- Keeps a foot pedal's shaft from sliding out towards its crank end; the pedal itself stops it the other way.
- The shaft is 20 mm bright steel, zinc plated. A crank is already welded near one end, so the shaft can only be pushed in from that side, and this part must go on inside the cabinet, as the shaft is pushed through.
- It runs against the flange of a plastic bush: 30 mm across, 20 mm bore. It turns with the shaft through a few degrees at each tread.
- Sideways knocks from a boot: allow 200 N along the shaft.
- The shaft's centre is 48 mm above the cabinet floor. A fitter reaches in from above with a hexagon key.
- Low in the machine, where grit and damp collect.
- Yearly need: 2,000.

A shoulder turned on the shaft would not pass through the bushes, so the stop has to be a loose ring locked in place. I turn it from mild steel bar with a 20.1 mm bore, which slides over the plated shaft by hand.

The outside is 32 mm, so it covers the whole 30 mm flange of the bush and spreads a knock over all of it. That leaves a wall of about 6 mm, just the length of an M6 x 6 set screw, which ends flush and has nothing to catch on.

At 12 mm long, the ring has 3 mm of steel on each side of the M6 thread. The single screw faces up, where the key can reach it. It lets the fitter set the end play against the bush before he locks it. Zinc plating suits the damp corner.

CAD program (OpenSCAD, mm):

```openscad
// Pedal collar.

$fn = 96;

COLLAR = [20.1, 32, 12];

bore = COLLAR[0];
d = COLLAR[1];
length = COLLAR[2];

eps = 0.01;

module collar() {
    linear_extrude(height = length)
        difference() {
            circle(d = d);
            circle(d = bore);
        }
}

module screw_hole() {
    translate([0, d / 2 + eps, length / 2])
        rotate([90, 0, 0])
            cylinder(h = 8 + eps, r = 6 / 2);
}

difference() {
    collar();
    screw_hole();
}
```
